Hang a NEMA 17 stepper under the deck of a bench pump so that its belt can be tensioned from below. 300 a year, indoors, inside the case.

Datum: the deck's underside is z 0, the motor's mounting face x 0, and y 0 lies midway between two M4 threads reached through the deck at x 17, y ±31. The shaft points to +x, with its axis at y −18.1, z −41.2. The motor has four M3 threads on a 31 mm square and a 22 mm pilot, and weighs 0.31 kg.

The belt, 6 wide and centred on x 19.1, rises through a deck opening 11 x 40 centred on y 4.5, and leans 22 degrees. It pulls with 32 N. Tensioning needs 3 mm each way along y. Two M4 button heads, 7.6 mm across, stand under the deck at x 6 and 24, y −47.5. A clamp spring stands at y −47 and beyond, and the base pan lies at z −74.

The motor's face is upright and the deck is flat, so the simplest carrier is an angle: laser cut from 1.9 mm DC01 steel, bent once with a 1.9 mm inner radius, and zinc plated.

The web is 80 mm wide and 64 mm deep, which leaves 5.6 mm of metal below the motor's lower screw holes and 10 mm of room above the base pan. A 22.3 mm hole centres the motor on its pilot, with 3.4 mm holes for the screws.

The foot reaches 24 mm out to the two M4 screws. The belt rises between them, so the foot's edge is notched there, 44 mm wide and 14 mm deep. The screw holes are slots with 6 mm between end centres, which gives the 3 mm each way. Because the belt leans, sliding the bracket forward stretches it: 2 x 16 x sin 22° = 12 N sets 16 N in each strand, once friction is out of the way. The belt also presses the foot against the deck, and at a friction coefficient of 0.2 the same pull would leave only 11 N in each strand. So the bracket is tapped while it is pulled, until it creeps no further, and only then are its screws tightened.

The part in build123d (millimetres):

```python
"""Motor bracket. From the middle of its foot's top, over the motor's face."""

import math
from build123d import *

SHEET, BEND_R = 1.9, 1.9
OUTER_R = BEND_R + SHEET
M3_CLEAR = 3.4
M4_CLEAR = 4.5
CORNER_R = 2
AXIS_H = 24
HOLDER_X = 82
CENTRES = 72.34
BELT_LEAN = 22  # toward the front, so that sliding the motor's bracket along the deck slackens or tensions it
MOTOR_X, MOTOR_Y, MOTOR_Z = 67, -CENTRES * math.sin(math.radians(BELT_LEAN)), AXIS_H - CENTRES * math.cos(math.radians(BELT_LEAN))
MOTOR_PITCH = 31
MOTOR_HOLES = [(a * MOTOR_PITCH / 2, b * MOTOR_PITCH / 2) for a in (-1, 1) for b in (-1, 1)]
BRACKET_Y, BRACKET_W, BRACKET_H, BRACKET_FOOT, NOTCH_W, NOTCH_DEEP, BOSS_HOLE, TENSION = -9, 80, 64, 24, 44, 14, 22.3, 6
BRACKET_SCREWS = [(2, BRACKET_Y + y) for y in (-31, 31)]  # into the two M4 threads above the deck
MOUNT_SCREWS = [(HOLDER_X + x, y) for x, y in BRACKET_SCREWS]


def bent_strip(plane, outside, side):
    """The section of a bent sheet, from the corners of its outer face."""
    with BuildSketch(plane) as section:
        with BuildLine():
            FilletPolyline(outside, radius=OUTER_R)
            offset(amount=SHEET, side=side)
        make_face()
    return section.sketch


with BuildPart() as bracket:
    extrude(bent_strip(Plane.XZ, [(BRACKET_FOOT, 0), (0, 0), (0, -BRACKET_H)], Side.LEFT), amount=BRACKET_W / 2, both=True)
    with BuildSketch():
        with Locations([(x - MOTOR_X, y - BRACKET_Y) for x, y in MOUNT_SCREWS]):  # slots, to tension the belt
            SlotCenterToCenter(TENSION, M4_CLEAR, 90)
        with Locations((BRACKET_FOOT, 0)):
            RectangleRounded(2 * NOTCH_DEEP, NOTCH_W, CORNER_R)
    with BuildSketch(Plane(origin=(SHEET, MOTOR_Y - BRACKET_Y, MOTOR_Z + SHEET), x_dir=(0, 1, 0), z_dir=(1, 0, 0))):
        Circle(BOSS_HOLE / 2)
        with Locations(MOTOR_HOLES):
            Circle(M3_CLEAR / 2)
    extrude(amount=-SHEET, mode=Mode.SUBTRACT)

result = bracket.part
```
